- Job: rear cover of a servo motor, over its brake and encoder; comes off for service.
- Datum: shaft axis and the joint face with the rear shield, z to the rear, y up.
- Rear shield: bore 101 H8, 5.3 deep, in front of z = 0; M4 threads at x ±28, y ±47.5; an O-ring 97 x 1.5 seals the joint.
- Inside: brake and encoder seat 87 across up to z = 25; encoder 58 across up to z = 63.5; a 4 mm cable near x = 10 above the axis, whose far side runs 46.8 from the axis as far as z = 23.
- Outside room: 110 mm square, up to z = 80.
- IP65, no load but handling, warm air inside.
- Quantity: 4,000 a year.

A deep, thin cup with a sealed mouth suits die casting in A380; only the joint face, the register and its O-ring groove are turned. The wall is 2.5 mm and leans 4 degrees, so the casting leaves the die. The end stands at z = 68, which leaves 2 mm behind the encoder.

The cable decides the top. At z = 23 the round wall's inside is about 45.8 mm from the axis, and the cable reaches 46.8. A flat rib, 36 mm wide at the foot, moves the wall out there, and the inside follows it as far as the 95.4 mm mouth lets the core draw. The same rib repeats on the other three sides.

A 3 mm foot plate spreads beyond the round wall to take the four M4 screws, with 4.5 mm holes. The register is 5 mm long, with its groove 1.5 mm from the joint face, so the faces meet metal to metal and the O-ring seals radially.

CAD program (CadQuery, mm):

```python
"""Cover."""

from math import atan, atan2, cos, radians, sin, sqrt, tan
import cadquery as cq

FRAME, LENGTH = 108, 220
HALF = FRAME / 2
CORNER_R = 2
STOCK = 0.5  # left on the cast faces that are machined
LEAD = 0.5  # lead-in chamfers
CORE_DRAFT = 1.5
REGISTER_D = 101
REGISTER_H = 5
REGISTER_PLAY = 0.04
SEAL_GAP = 1.15
SEAL_WIDTH = 2.1
SEAL_LAND = 1.5
REGISTER_R, SEAL_GROOVE_D = (REGISTER_D - REGISTER_PLAY) / 2, REGISTER_D - 2 * SEAL_GAP
COVER_Z = 152
PAD_HALF = 32.5
SIDE_HALF = 21
SIDE_FLANK = 15
ROOM_DRAFT = 1.2
FOOT_PLATE_T, COVER_R, COVER_TAPER, SHOULDER_R, COVER_WALL = 3, 49.7, 4, 18.5, 2.5
COVER_L = LENGTH - COVER_Z
COVER_BORE = 95.4  # inside its register
COVER_RIB_Y, RIB_EDGE_R, ROOT_R = 50, 2, 1
COVER_RIB_HALF, RIB_WAIST, RIB_END_HALF = 18, (14.5, 50), 8
COVER_SCREW_X = 28
COVER_SCREW_Y = 47.5
CLEARANCE = {3: 3.4, 4: 4.5}


def slope(angle):
    return tan(radians(angle))


def corners(x, y):
    return [(x, y), (-x, y), (-x, -y), (x, -y)]


COVER_SCREWS = corners(COVER_SCREW_X, COVER_SCREW_Y)


def turned(points):
    """A closed outline of (radius, z), revolved about Z."""
    return cq.Workplane("XZ").polyline(points).close().revolve(360, (0, 0, 0), (0, 1, 0))


def foot_plate():
    """The round barrel with a flat on each of its four sides. The flanks of the side flats lean."""
    lean = radians(SIDE_FLANK)
    along = HALF * cos(lean) - SIDE_HALF * sin(lean)
    run = along - sqrt(along ** 2 - SIDE_HALF ** 2)
    sx, sy = HALF - run * cos(lean), SIDE_HALF + run * sin(lean)
    tx, ty = PAD_HALF, sqrt(HALF ** 2 - PAD_HALF ** 2)
    middle = (atan2(sy, sx) + atan2(ty, tx)) / 2
    ax, ay = HALF * cos(middle), HALF * sin(middle)
    return (
        cq.Workplane("XY", origin=(0, 0, -STOCK))
        .moveTo(HALF, -SIDE_HALF)
        .lineTo(HALF, SIDE_HALF)
        .lineTo(sx, sy)
        .threePointArc((ax, ay), (tx, ty))
        .lineTo(tx, HALF)
        .lineTo(-tx, HALF)
        .lineTo(-tx, ty)
        .threePointArc((-ax, ay), (-sx, sy))
        .lineTo(-HALF, SIDE_HALF)
        .lineTo(-HALF, -SIDE_HALF)
        .lineTo(-sx, -sy)
        .threePointArc((-ax, -ay), (-tx, -ty))
        .lineTo(-tx, -HALF)
        .lineTo(tx, -HALF)
        .lineTo(tx, -ty)
        .threePointArc((ax, -ay), (sx, -sy))
        .close()
        .extrude(FOOT_PLATE_T + STOCK)
        .edges("|Z")
        .fillet(CORNER_R)
    )


def register_profile():
    """A register from its tip to the joint face at z = 0."""
    return [(REGISTER_R - LEAD, -REGISTER_H), (REGISTER_R, LEAD - REGISTER_H), (REGISTER_R, 0)]


def register_stock():
    """The casting's cone that a register is turned from."""
    root = REGISTER_D / 2 + STOCK
    return turned([(0, -STOCK), (root, -STOCK), (root - REGISTER_H * slope(CORE_DRAFT), -REGISTER_H - STOCK), (0, -REGISTER_H - STOCK)])


def seal_groove():
    return (
        cq.Workplane("XY", origin=(0, 0, -SEAL_LAND - SEAL_WIDTH))
        .circle(FRAME / 2)
        .circle(SEAL_GROOVE_D / 2)
        .extrude(SEAL_WIDTH)
    )


def dome(inset, start):
    """The cover's dome with its four ribs, inset from the outside, from z = start to the end face."""

    def reach(r, z):
        return r - inset - (z - FOOT_PLATE_T) * slope(COVER_TAPER)

    end = COVER_L - inset
    rib_end = end - 0.1

    waist, waist_z = RIB_WAIST[0] - inset, RIB_WAIST[1]
    narrowing = (COVER_RIB_HALF - RIB_WAIST[0]) / (waist_z - FOOT_PLATE_T)
    base = waist + narrowing * (waist_z - start)
    tip, tip_z = RIB_END_HALF - inset, COVER_L + 1
    # middle of the arc that leaves the flank tangentially at the waist
    dx, dz = waist - tip, tip_z - waist_z
    bulge = tan((atan2(dx, dz) - atan(narrowing)) / 2)
    mid, mid_z = (waist + tip + dz * bulge) / 2, (waist_z + tip_z + dx * bulge) / 2

    front = (
        cq.Workplane("XZ", origin=(0, FRAME, 0))
        .moveTo(-base, start)
        .lineTo(base, start)
        .lineTo(waist, waist_z)
        .threePointArc((mid, mid_z), (tip, tip_z))
        .lineTo(-tip, tip_z)
        .threePointArc((-mid, mid_z), (-waist, waist_z))
        .close()
        .extrude(2 * FRAME)
    )

    def on_crest(edge):
        p = edge.positionAt(0.5)
        return abs(p.x) > 1 and p.y > 1 and p.z > start + 1 and abs(p.z - waist_z) > 1e-3

    rib = (
        cq.Workplane("YZ", origin=(-HALF, 0, 0))
        .polyline([(0, start), (reach(COVER_RIB_Y, start), start), (reach(COVER_RIB_Y, rib_end), rib_end), (0, rib_end)])
        .close()
        .extrude(FRAME)
        .faces(">Z")
        .edges(">Y")
        .fillet(SHOULDER_R - inset)
        .intersect(front)
        .edges()
        .filter(on_crest)
        .fillet(RIB_EDGE_R)
    )
    ribs = cq.Workplane("XY").newObject([rib.rotate((0, 0, 0), (0, 0, 1), 90 * k).val() for k in range(4)])

    return (
        turned([(0, start), (reach(COVER_R, start), start), (reach(COVER_R, end), end), (0, end)])
        .faces(">Z")
        .edges()
        .fillet(SHOULDER_R - inset)
        .union(ribs)
    )


def cover_blank():
    blank = foot_plate().union(dome(0, FOOT_PLATE_T - 1))
    plate_top = blank.faces("|Z").faces(">Z[1]").val()
    blank = blank.newObject(plate_top.innerWires()[0].Edges()).fillet(ROOT_R)
    return blank.union(register_stock())


def cover_room():
    """The inside follows the ribs as far as the register's bore lets the core draw."""
    tip = -REGISTER_H - STOCK
    height = COVER_L - tip
    core = cq.Solid.makeCone(COVER_BORE / 2, COVER_BORE / 2 - height * slope(ROOM_DRAFT), height, pnt=cq.Vector(0, 0, tip))
    return dome(COVER_WALL, tip).intersect(cq.Workplane(obj=core))


screw_holes = cq.Workplane("XY").pushPoints(COVER_SCREWS).circle(CLEARANCE[4] / 2).extrude(FOOT_PLATE_T)

result = (
    cover_blank()
    .cut(cover_room())
    .cut(turned([(0, -2 * REGISTER_H), (0, -REGISTER_H), *register_profile(), (FRAME, 0), (FRAME, -2 * REGISTER_H)]))
    .cut(seal_groove())
    .cut(screw_holes)
)
```
